Patch cords run sideways across the front of a 19-inch rack, and this ring holds a bundle of them. Four sit on each organizer, so 120,000 are needed a year. The datum is the middle of the ring's rear face, with y up and z forward.

Requirements:
- It is fixed for good to a vertical panel of 1.2 mm mild steel, flat to y ±19.5 mm. The flat land is 45 mm long in the direction of the cords.
- Nothing may pass y ±22.2 mm, where the next units begin, or z 83 mm, where the door closes.
- It holds 24 cords of 6 mm at no more than 40% fill: 1,700 mm² enclosed.
- Cords of 5 to 7 mm enter and leave from the front, by hand, with both ends plugged in. They must not slide out by themselves.
- The bundle presses down with 10 N, at worst at the front of the ring, without a lasting bend.
- No burr may touch a jacket.
- Indoors, black.

An open ring bent from one steel strip does the whole job. S235 of 9 x 2 mm gives the cords a flat seat, and welds to the panel by its base. With 10 N at the front of the lower leg, the stress at the base is 10 x 58 / 6 = 97 MPa, against a yield of 235.

The ring is 42 mm high outside and encloses 38 x 57 mm, about 2,160 mm². The lower leg ends in a hook, 13 mm above its inner face, that stops cords from sliding forward. The upper leg turns in for 11 mm and then out as a 20 mm lip at 40 degrees. The lip just covers the hook's tip from the front, yet leaves a mouth of 8.5 mm for a 7 mm cord. It ends at z 74.3 mm.

Constant width lets the blank be cropped from slit strip with hardly any scrap, its ends rounded by an arc that rises 1 mm. It is formed round a mandrel, tumbled, and powder coated after welding. The four square bends have a 1.6 mm inside radius, which keeps the base flat to y ±17.4 mm.

CAD program (OpenSCAD, mm):

```openscad
// Ring. Split ring of flat strip. Origin: the middle of the face that is welded to the panel.

$fn = 96;

RING_WIDTH = 42;
RING_HEIGHT = 61;
STRIP_WIDTH = 9;
STRIP_THICKNESS = 2;  // bears the cords; about 20 N across the tip of a lip starts to bend it for good
RING_BEND_RADIUS = 1.6;  // the least that this strip bears
HOOK_LENGTH = 14;  // from the outside of its leg
SHOULDER_LENGTH = 11;  // from the outside of its leg to the root of the lip
LIP_LENGTH = 20;
LIP_ANGLE = 40;
LIP_BEND_RADIUS = 4;
TIP_CROWN = 1;  // rise of the arc that ends the hook and the lip

eps = 0.01;
half = STRIP_THICKNESS / 2;
side = RING_WIDTH / 2;
top = RING_HEIGHT - half;
lip_along = [-cos(LIP_ANGLE), sin(LIP_ANGLE)];
lip_across = [sin(LIP_ANGLE), cos(LIP_ANGLE)];
miter = half * tan(LIP_ANGLE / 2);
crown_radius = (pow(STRIP_WIDTH / 2, 2) + pow(TIP_CROWN, 2)) / (2 * TIP_CROWN);

// Ends of the strip's middle line (y, z)
hook_end = [HOOK_LENGTH - side, top];
lip_root = [side - SHOULDER_LENGTH, top];
lip_end = lip_root + LIP_LENGTH * lip_along;

// Corners (y, z) of the strip's two faces, from the hook round the base to the lip
outer = [[-side, RING_HEIGHT], [-side, 0], [side, 0], [side, RING_HEIGHT]];
inner_side = side - STRIP_THICKNESS;
inner_top = RING_HEIGHT - STRIP_THICKNESS;
inner = [
    [-inner_side, inner_top],
    [-inner_side, STRIP_THICKNESS],
    [inner_side, STRIP_THICKNESS],
    [inner_side, inner_top]
];
lip_upper = lip_root + [miter, half];
lip_lower = lip_root - [miter, half];

// The strip is drawn longer than its tips, which are then cut to their crowns
tip_stock = TIP_CROWN + eps;
lip_stock_end = lip_end + tip_stock * lip_along;

// Corners of the bent strip, each with its bend radius
outline = [
    [[hook_end[0] + tip_stock, RING_HEIGHT], 0],
    for (corner = outer) [corner, RING_BEND_RADIUS + STRIP_THICKNESS],
    [lip_upper, LIP_BEND_RADIUS],
    [lip_stock_end + half * lip_across, 0],
    [lip_stock_end - half * lip_across, 0],
    [lip_lower, LIP_BEND_RADIUS + STRIP_THICKNESS],
    for (i = [len(inner) - 1 : -1 : 0]) [inner[i], RING_BEND_RADIUS],
    [[hook_end[0] + tip_stock, inner_top], 0]
];

function unit(v) = v / norm(v);

// Points of the arc that rounds corner p between its neighbours a and b
function bend(a, p, b, radius) =
    radius == 0 ? [p] :
    let (
        u = unit(a - p),
        v = unit(b - p),
        half_angle = acos(u * v) / 2,
        centre = p + unit(u + v) * radius / sin(half_angle),
        start = p + u * radius / tan(half_angle) - centre,
        start_angle = atan2(start[1], start[0]),
        sweep = (cross(u, v) < 0 ? 1 : -1) * (180 - 2 * half_angle),
        steps = ceil($fn * abs(sweep) / 360)
    )
    [for (i = [0 : steps])
        let (angle = start_angle + sweep * i / steps)
        centre + radius * [cos(angle), sin(angle)]];

module bent_strip() {
    n = len(outline);
    rotate([90, 0, 90])
        linear_extrude(height = STRIP_WIDTH, center = true)
            polygon([
                for (i = [0 : n - 1])
                    each bend(
                        outline[(i + n - 1) % n][0],
                        outline[i][0],
                        outline[(i + 1) % n][0],
                        outline[i][1]
                    )
            ]);
}

// Waste beyond the crown of a tip that points along +y, turned up by angle
module tip_waste(end, angle) {
    translate([0, end[0], end[1]])
        rotate([angle, 0, 0])
            linear_extrude(height = STRIP_THICKNESS + 2 * eps, center = true)
                difference() {
                    translate([-STRIP_WIDTH / 2 - eps, -TIP_CROWN])
                        square([STRIP_WIDTH + 2 * eps, 2 * TIP_CROWN + 2 * eps]);
                    translate([0, TIP_CROWN - crown_radius])
                        circle(r = crown_radius, $fn = 360);
                }
}

difference() {
    bent_strip();

    // Crowned tips
    tip_waste(hook_end, 0);
    tip_waste(lip_end, 180 - LIP_ANGLE);
}
```
